Behind the gears of a large model-car servo, this housing carries motor, sensor and board. From its gear-side face and the middle of its 67 × 35 mm outline, it takes a 19 × 5 mm bearing at (−16.5, 0), 1 to 6 mm deep, and 3 mm gear pins at (2.5, 0) and (17.35, −2.09), entering 5 and 3.5 mm. The motor, 24.4 × 30.8 mm with two M3 threads 17 mm apart, stands at (13.7, 2.9); its 10.5 mm shaft must come 3.5 mm out of the face, and nothing else of it may. Two 4 mm stop pins at (−13, ±12.5) take 180 N each, 2.2 mm in front of the face. The sensor's 18.6 mm tube ends 8.5 mm deep, the board lies at 32.5, two leads, a 4 mm sleeve at y = 0 and a 3.9 × 1.3 mm ribbon at y = −6.2, leave through the end wall beside the bearing at 50.5 and a lid closes the back at 52.5. Cover and lid screws are M3 on 57 × 26 mm. Two 2.5 mm dowels at (−6.5, −14.25) and (10, 14.25), entering 4 mm, place the gear cover. ST2.2 screws hold the sensor, whose ears rest 18 mm deep, at (−28.7, 0) and (−4.3, 0), and the board at (−21.3, ±12.1), (1.1, 12.1) and (5.1, −12.1). The motor reaches 65 °C; 50 a year.

PETG softens at about 70 °C, 5 °C above the motor's limit, and prints without a mould. The part is printed on its deck. Bearing seat, motor pilot, pin holes and dowel holes are then milled from the gear side in one set-up, so their centres agree.

The deck is 7 mm thick, which is the shaft's 10.5 mm less the 3.5 mm that must stand out. The motor's screw heads and washers sink 3.5 mm into it, under the gears, and 3.5 mm of plastic stays below them.

The stop pins decide the bosses behind the deck. With 180 N acting 2.2 mm out, a 7 mm seat would see a peak of about 38 MPa, near what PETG yields at. A seat 16 mm deep brings that to about 14 MPa.

Walls are 2 mm. Corner columns take heat-set inserts at both ends, since PETG threads wear when the case is opened often. The board's posts are tied to the walls, and a ring behind the bearing guides the sensor's tube with 0.2 mm a side.

The model, in CadQuery:

```python
"""Body. Motor and board housing."""

from math import asin, copysign, cos, degrees, radians, sin
import cadquery as cq

CASE_L, CASE_W, CASE_DEPTH = 67, 35, 82
FLANGE_AT = 17
FLANGE_T = 9.5
SEAM = FLANGE_AT + FLANGE_T
SCREW_PITCH = (57, 26)
M3_CLEAR = 3.4
EDGE_R, EDGE_BREAK, LEAD_IN = 0.5, 0.3, 0.4
WALL, DECK_T, COLUMN_R = 2, 7, 3.8
LID_T = 3
LID_AT = CASE_DEPTH - LID_T
BODY_H = LID_AT - SEAM
ROOM_L, ROOM_W = CASE_L - 2 * WALL, CASE_W - 2 * WALL
PRINT_PLAY = 0.2  # a side, where two prints locate each other
INSERT_D = 4
INSERT_HOLE_L = 8
TAPPING_L = 9.5
TAPPING_PILOT = 1.8
POST_D = 5.4
CORNERS = [(sx * SCREW_PITCH[0] / 2, sy * SCREW_PITCH[1] / 2) for sx in (-1, 1) for sy in (-1, 1)]


def beside(centre, distance, angle):
    return centre[0] + distance * cos(radians(angle)), centre[1] + distance * sin(radians(angle))


# Gears: module, teeth
MOTOR_PINION = (0.4, 10)
FIRST_WHEEL = (0.4, 48)
FINE_PINION = (0.6, 10)
SECOND_WHEEL = (0.6, 40)
THIRD_PINION = FINE_PINION
THIRD_WHEEL = SECOND_WHEEL
FINAL_PINION = (1, 11)
OUTPUT_WHEEL = (1, 27)
MESHES = [(MOTOR_PINION, FIRST_WHEEL), (FINE_PINION, SECOND_WHEEL), (THIRD_PINION, THIRD_WHEEL), (FINAL_PINION, OUTPUT_WHEEL)]
CENTRES = [module * (pinion_teeth + teeth) / 2 for (_, pinion_teeth), (module, teeth) in MESHES]
OUTPUT_X = -CASE_L / 2 + 17
MIDDLE_X = OUTPUT_X + CENTRES[3]
OUTPUT_XY, MIDDLE_XY = (OUTPUT_X, 0), (MIDDLE_X, 0)
MOTOR_ANGLE, SECOND_ANGLE = 14.5, -8  # about the middle pin: gear 2's pin passes beside the motor pinion into the deck
MOTOR_XY, SECOND_XY = beside(MIDDLE_XY, CENTRES[0], MOTOR_ANGLE), beside(MIDDLE_XY, CENTRES[2], SECOND_ANGLE)
PIN_D = 3
PIN_RUN_HOLE = 3.03
REAR_BEARING_OUTSIDE, REAR_BEARING_WIDTH = 19, 5
SEAT_PRESS = 0.06
RING_LAND = 1.5
REAR_BEARING_SUNK = 1
DECK_LIP = 2
REAR_BEARING_AT = SEAM + REAR_BEARING_SUNK
MIDDLE_HOLE_L = 5.75
SECOND_HOLE_L = 4.5
DOWEL_L = 8
DOWEL_PRESS_HOLE = 2.48
DOWELS = [(-6.5, -14.25), (10, 14.25)]
TRAVEL = 180
SHAFT_END = REAR_BEARING_AT + REAR_BEARING_WIDTH
TAIL_L = 4.5  # flatted like the sensor's shaft
TAIL_END = SHAFT_END + TAIL_L
STOP_R = 13
STOP_PIN_D = 4
STOP_SEAT_D = 3.97
STOP_SEAT_L = 16
STOP_BOSS_H = 17.5
STOP_ANGLE = 180 - TRAVEL / 2 - degrees(asin((PIN_D + STOP_PIN_D) / 2 / STOP_R))
STOPS = [(OUTPUT_X + STOP_R * cos(radians(STOP_ANGLE)), s * STOP_R * sin(radians(STOP_ANGLE))) for s in (-1, 1)]
MOTOR_PILOT = 6.5
MOTOR_SCREW_PITCH = 17
MOTOR_TURN, MOTOR_SPOT_D, MOTOR_SPOT_L = -30, 7.4, 3.5
MOTOR_SCREWS = [beside(MOTOR_XY, s * MOTOR_SCREW_PITCH / 2, MOTOR_TURN + 90) for s in (-1, 1)]
POT_SHAFT_L = 10
SHAFT_GAP = 0.5
POT_AT = TAIL_END + SHAFT_GAP + POT_SHAFT_L
HOLDER_T = 3
HOLDER_D = REAR_BEARING_OUTSIDE - 2 * PRINT_PLAY
HOLDER_SCREW_R = 12.2
HOLDER_PILOT_L = 2
BOARD_AT = 59
BOARD_HOLE_Y = 12.1
BOARD_HOLES = [(-21.3, -BOARD_HOLE_Y), (-21.3, BOARD_HOLE_Y), (5.1, -BOARD_HOLE_Y), (1.1, BOARD_HOLE_Y)]
LEAD_AT, RIBBON_Y, RIBBON_SLOT = 77, -6.2, 1.5
RIBBON_CORE = 1.3
SLEEVE_D = 4


def level(z):
    return cq.Workplane("XY", origin=(0, 0, z))


def on_top(part, z, *points):
    """Places for holes that go down from the plane z."""
    return part.copyWorkplane(level(z)).pushPoints(points)


def from_below(part, *points):
    """Places for holes that go up from the plane z = 0."""
    underside = cq.Workplane(cq.Plane(origin=(0, 0, 0), xDir=(1, 0, 0), normal=(0, 0, -1)))
    return part.copyWorkplane(underside).pushPoints([(x, -y) for x, y in points])


holder_screws = [(OUTPUT_X + s * HOLDER_SCREW_R, 0) for s in (-1, 1)]
holder_top, board_top = POT_AT - HOLDER_T - SEAM, BOARD_AT - SEAM
pilot_top = SHAFT_END - SEAM + DECK_LIP + HOLDER_PILOT_L

body = (
    cq.Workplane("XY")
    .box(CASE_L, CASE_W, BODY_H, centered=(True, True, False))
    .edges("|Z").fillet(EDGE_R)
    .faces("<Z").edges().chamfer(EDGE_BREAK)
)

# Room behind the deck, with a screw column in each corner
columns = (
    level(DECK_T)
    .rarray(SCREW_PITCH[0] + COLUMN_R, SCREW_PITCH[1] + COLUMN_R, 2, 2)
    .rect(3 * COLUMN_R, 3 * COLUMN_R)
    .extrude(BODY_H - DECK_T)
    .edges("|Z").fillet(COLUMN_R)
)
room = level(DECK_T).rect(ROOM_L, ROOM_W).extrude(BODY_H - DECK_T).cut(columns)
body = body.cut(room)

# Posts for the board, each tied to its wall
board_posts = (
    level(DECK_T)
    .pushPoints([(x, y + copysign(WALL / 4, y)) for x, y in BOARD_HOLES])
    .slot2D(WALL / 2 + POST_D, POST_D, 90)
    .extrude(board_top - DECK_T)
)
body = body.union(board_posts)
body = on_top(body, board_top, *BOARD_HOLES).cskHole(TAPPING_PILOT, TAPPING_PILOT + 2 * EDGE_BREAK, 90, TAPPING_L)

# Posts and pilot ring for the sensor holder
holder_posts = level(DECK_T).pushPoints(holder_screws).circle(POST_D / 2 + EDGE_BREAK).extrude(holder_top - DECK_T)
pilot_ring = level(DECK_T).pushPoints([OUTPUT_XY]).circle(REAR_BEARING_OUTSIDE / 2 + WALL).extrude(pilot_top - DECK_T)
body = body.union(holder_posts).union(pilot_ring)
body = on_top(body, holder_top, *holder_screws).cskHole(
    TAPPING_PILOT, TAPPING_PILOT + 2 * EDGE_BREAK, 90, holder_top - DECK_T
)

# Bosses for the stop pins
bosses = (
    level(DECK_T)
    .pushPoints(STOPS)
    .circle(STOP_PIN_D / 2 + WALL)
    .extrude(STOP_BOSS_H - DECK_T)
    .cut(
        level(DECK_T)
        .pushPoints([OUTPUT_XY])
        .circle(REAR_BEARING_OUTSIDE / 2 + 2 * PRINT_PLAY)
        .extrude(STOP_BOSS_H - DECK_T)
    )
)
body = body.union(bosses)

# The holder's tube passes between its posts into the pilot
tube_hole = HOLDER_D + 2 * PRINT_PLAY
for top, depth in ((holder_top, holder_top - pilot_top), (pilot_top, HOLDER_PILOT_L)):
    body = on_top(body, top, OUTPUT_XY).cskHole(tube_hole, tube_hole + 2 * EDGE_BREAK, 90, depth)
# Relief at the foot of the posts, above the pilot's countersink
body = body.cut(
    level(pilot_top).pushPoints([OUTPUT_XY]).circle(tube_hole / 2 + EDGE_BREAK).extrude(HOLDER_PILOT_L)
)

# Seat of the rear bearing, open to the gears
seat = REAR_BEARING_OUTSIDE - SEAT_PRESS
body = from_below(body, OUTPUT_XY).cskHole(seat, seat + 2 * EDGE_BREAK, 90, SHAFT_END - SEAM)
body = from_below(body, OUTPUT_XY).hole(REAR_BEARING_OUTSIDE - 2 * RING_LAND, pilot_top)

# Motor pilot, and screws whose heads and washers are sunk into the gear-side face
body = on_top(body, DECK_T, MOTOR_XY).cskHole(MOTOR_PILOT, MOTOR_PILOT + 2 * LEAD_IN, 90, DECK_T)
body = from_below(body, *MOTOR_SCREWS).cboreHole(M3_CLEAR, MOTOR_SPOT_D, MOTOR_SPOT_L, DECK_T)

# Gear pins, stop pins and dowels
for places, d, depth in (([MIDDLE_XY], PIN_RUN_HOLE, MIDDLE_HOLE_L), ([SECOND_XY], PIN_RUN_HOLE, SECOND_HOLE_L),
                         (STOPS, STOP_SEAT_D, STOP_SEAT_L), (DOWELS, DOWEL_PRESS_HOLE, DOWEL_L / 2)):
    body = from_below(body, *places).cskHole(d, d + 2 * EDGE_BREAK, 90, depth)

# Inserts at both ends of the columns
body = from_below(body, *CORNERS).cskHole(INSERT_D, INSERT_D + 2 * EDGE_BREAK, 90, INSERT_HOLE_L)
body = on_top(body, BODY_H, *CORNERS).cskHole(INSERT_D, INSERT_D + 2 * EDGE_BREAK, 90, INSERT_HOLE_L)

# Notches for the two leads
end_wall = cq.Workplane("YZ", origin=(-CASE_L / 2, 0, 0))
sleeve_notch = (
    end_wall.center(0, LEAD_AT - SEAM + SLEEVE_D / 2)
    .slot2D(2 * SLEEVE_D, SLEEVE_D, 90)
    .extrude(WALL)
)
ribbon_notch = (
    cq.Workplane("YZ", origin=(-CASE_L / 2, RIBBON_Y, LEAD_AT - SEAM - RIBBON_SLOT / 2))
    .rect(3 * RIBBON_CORE + 2 * PRINT_PLAY, SLEEVE_D, centered=(True, False))
    .extrude(WALL)
)
body = body.cut(sleeve_notch).cut(ribbon_notch)

result = body
```
